A fan motor has to stand on rubber so that its hum stays out of the ceiling. We need the part between motor and rubber, 1,500 a year.

Take the motor's axis as datum. The motor's foot is 124 mm across, with four M6 threads on a 90 mm circle, at 45° to the unit's axes. The four rubber buffers stand on a 140 mm square. Each is 15 mm across and 15 high, with an M4 stud on top. They rest on a fixed plate with a beam under it, 3.8 mm thick together.

The wheel on the motor runs 3 mm from a fixed inlet ring. In a knock the part must stop the motor's sideways travel before that gap closes. For this the plate and beam have two slots, 88 mm either side of the axis, each 6.3 mm along that line and 18 across it. Motor and wheel weigh 5 kg; allow for 2 g, or about 100 N. Air is at 0 to 40 °C.

The carrier is a flat plate with its own stops: a 160 mm square of 2.28 mm 304, laser-cut, with two tongues folded down. Steel of this gauge bends about a third as much as aluminium would between the buffers and the motor's screws.

The tongues are 14 mm wide and hang in the slots with 2 mm of play all round. In normal running they touch nothing, so they pass no hum. In a knock they meet the slot's edge before the 3 mm ring gap is used up. They limit sliding but not tilt.

They reach 25 mm below the carrier's top face, which is 3.9 mm past the underside of the beam.

If one tongue takes the whole 100 N at the middle of the slot, its root sees 100 x 18 / (14 x 2.28² / 6) = 148 MPa, under the 205 MPa yield.

The corners have a radius of 10 mm, centred on the buffers' holes.

CAD program (build123d, mm):

```python
"""Motor carrier. Stands on four rubber buffers, against hum."""

from build123d import *

HEAVY = 2.28
M4_CLEAR = 4.5
M6_CLEAR = 6.6
STATOR_PCD = 90
CARRIER = 160
BUFFER_PITCH = 140
SNUB_W = 14
SNUB_L = 25
SNUB_X = 88
UP = (0, 0, 1)


def grid(*pitches_and_counts):
    return GridLocations(*pitches_and_counts).local_locations


def circle(d, count, start=0):
    return PolarLocations(d / 2, count, start).local_locations


MOTOR_SCREWS = circle(STATOR_PCD, 4, 45)
BUFFERS = grid(BUFFER_PITCH, BUFFER_PITCH, 2, 2)


def strip(t, *points, radius=None):
    """Section of sheet with square bends: the points lie on one face, and the metal to the left of them."""
    face = [Vector(point) for point in points]
    legs = [(b - a).normalized() for a, b in zip(face, face[1:])]
    back = [p + Vector(UP).cross(a + b) * t for p, a, b in zip(face, [Vector(), *legs], [*legs, Vector()])]
    with BuildSketch() as section:
        Polygon(*face, *back[::-1], align=None)
        for a, b, *corners in zip(legs, legs[1:], face[1:], back[1:]):
            outside, inside = corners if a.cross(b).Z > 0 else corners[::-1]
            fillet(section.vertices().sort_by_distance(inside)[0], radius or t)
            fillet(section.vertices().sort_by_distance(outside)[0], (radius or t) + t)
    return section.sketch


def pierce(places, d):
    with Locations(*places):
        Cylinder(d / 2, 3 * HEAVY, mode=Mode.SUBTRACT)


def channel(length, width, leg, t):
    """Along x; its back lies on z = 0 and its legs point down."""
    with BuildPart() as folded:
        with BuildSketch(Plane.YZ):
            add(strip(t, (width / 2, -leg), (width / 2, 0), (-width / 2, 0), (-width / 2, -leg)))
        extrude(amount=length / 2, both=True)
    return folded.part


with BuildPart() as carrier:
    with BuildSketch():
        RectangleRounded(CARRIER, CARRIER, (CARRIER - BUFFER_PITCH) / 2)
    extrude(amount=-HEAVY)
    add(channel(SNUB_W, 2 * SNUB_X + HEAVY, SNUB_L, HEAVY), rotation=(0, 0, 90))
    pierce(MOTOR_SCREWS, M6_CLEAR)
    pierce(BUFFERS, M4_CLEAR)

result = carrier.part
```
